Behind the cage, an SFP+ plug's release slider lies on the housing and needs a lid that guides it. Datum: middle of the plug's width, at its tip and on the lower face of the part that enters the cage; y rearward, z up toward the lid. Sizes in mm.
- Housing: 13.55 wide. Its face is z 8.55 from y 47.5 to 52.45, then z 8.1 to y 57. The slider lies in a channel in it, floor z 8.1, 6.3 wide and from y 48.4 on 8.8 wide for the wings. Two round grooves in its floor, of radius 0.9 about the springs' axes, y 49.2 to 56.2, take the lower part of the springs. M1.6 threads below at x ±4.8, y 54.2; countersunk heads 3.0 wide.
- Slider: 0.4 thick, 6 wide, top at z 8.55; wings 8.5 wide, y 48.4 to 50.1.
- Motion: 2.5 back, while its front rises by up to 5.5° about y 57. It must stop there and pass on 12.5 N. On return the wings must be pressed down again.
- Two springs, 1.6 in diameter, in windows of the slider at x ±1.3, z 8.5, y 49.4 to 56.2, push it forward; at the rear they bear on the lid and on the ends of the housing's grooves.
- A pull tab starts at y 57.6.
- 400,000 a year, from tools without side slides if possible.

All the guiding faces can look downward, so the lid comes out of a plain two-part die: zinc, nickel plated.

The channel is 6.3 mm wide. Its roof rises 0.95 mm over 9.5 mm toward the front, which is 5.7° and just clears the slider's 5.5°. At the highest point 0.8 mm of metal remains below the top at z 10.4.

Over the wings, pockets 8.8 mm wide slope up by 0.6 mm in 2.5 mm. As the springs push the slider forward, these slopes press the wings down. At y 52.6 the pockets end in a wall that stops the wings after 2.5 mm. Each wing overlaps it by 1.1 mm, so 12.5 N gives 12.5 / (2 x 1.1 x 0.4) = 14 MPa.

Half-round seats hold the springs, with a small lead-in at the rear. The lid rests on the housing's lower face behind the stop, and two countersunk screws hold it there.

CAD program (FreeCAD, mm):

```python
"""SFP latch cover."""

import FreeCAD as App
import Part
from FreeCAD import Vector

EDGE = 0.3
PLAY = 0.05
ROOM = 0.15
S_STROKE = 2.5
SPRING_FITTED = 6.8
SPRING_SEAT = 1.8
SCREW_RIM = 0.3  # of the ISO 7046 M1.6 heads, which are 1.0 high
S_W = 13.55
S_INSERT = 47.5
S_END = 57
S_TOP = 10.4
S_LID = 8.65
S_SCREW_X = 4.8
S_SCREW_Y = 54.2
S_SCREW_D = 1.6
S_SCREW_HEAD = 3.0
S_SLIDER_W = 6
S_FLOOR = 8.1
S_WINGS = (48.4, 50.1)
S_WINGS_W = 8.5
S_STOP, S_ROOF_RISE, S_CAM_RISE = S_WINGS[1] + S_STROKE, 0.95, 0.6  # the cover's stop, and its rise over the slider and over the wings
S_SPRING_X = 1.3
S_SPRING_Y = 49.4
S_SPRING_Z = 8.5
S_SEAT_END = S_SPRING_Y + SPRING_FITTED


def prism(points, x0, x1=None):
    """A side outline from x0 to x1, or x0 to each side."""
    x0, x1 = (-x0, x0) if x1 is None else (x0, x1)
    outline = Part.makePolygon([Vector(x0, y, z) for y, z in points + points[:1]])
    return Part.Face(outline).extrude(Vector(x1 - x0, 0, 0))


def screw_seat(d, head):
    """Clearance hole and countersink that leave an ISO 7046 head just under the face z = 0."""
    bore, rim, deep = d / 2 + 0.2, head / 2 + 0.15, SCREW_RIM + PLAY - 0.15
    points = [(0, 0), (0, -4 * d), (bore, -4 * d), (bore, bore - rim - deep), (rim, -deep), (rim, 0), (0, 0)]
    outline = Part.makePolygon([Vector(x, 0, z) for x, z in points])
    return Part.Face(outline).revolve(Vector(0, 0, 0), Vector(0, 0, 1), 360)


def s_spring_seats():
    length = S_SEAT_END - (S_SPRING_Y - 0.2)
    return [
        Part.makeCylinder(SPRING_SEAT / 2, length, Vector(x, S_SEAT_END, S_SPRING_Z), Vector(0, -1, 0))
        for x in (-S_SPRING_X, S_SPRING_X)
    ]


cover = prism([(S_INSERT, S_LID), (S_STOP, S_LID), (S_STOP, S_FLOOR), (S_END, S_FLOOR), (S_END, S_TOP), (S_INSERT, S_TOP)], S_W / 2)
top = max(cover.Faces, key=lambda face: face.CenterOfMass.z)
cover = cover.makeFillet(0.4, top.Edges)

# Slider channel, with room to rock; slopes that press the wings down as the slider returns
cover = cover.cut(prism([(S_INSERT, S_FLOOR), (S_END, S_FLOOR), (S_END, S_LID), (S_INSERT, S_LID + S_ROOF_RISE)], S_SLIDER_W / 2 + ROOM))
cover = cover.cut(prism([(S_WINGS[0], S_LID), (S_STOP, S_LID), (S_STOP, S_LID + S_CAM_RISE), (S_WINGS[0] + S_STROKE, S_LID + S_CAM_RISE)], S_WINGS_W / 2 + ROOM))

# Spring seats, with a lead-in that draws each spring off its window's end
lead = prism([(S_SEAT_END, S_LID), (S_SEAT_END + EDGE, S_LID), (S_SEAT_END, S_LID + EDGE)], S_SPRING_X - SPRING_SEAT / 2, S_SPRING_X + SPRING_SEAT / 2)
cover = cover.cut(s_spring_seats()).cut([lead, lead.mirror(Vector(0, 0, 0), Vector(1, 0, 0))])

seat = screw_seat(S_SCREW_D, S_SCREW_HEAD)
for x in (-S_SCREW_X, S_SCREW_X):
    cover = cover.cut(seat.translated(Vector(x, S_SCREW_Y, S_TOP)))

result = cover.removeSplitter()
Part.show(result)
```
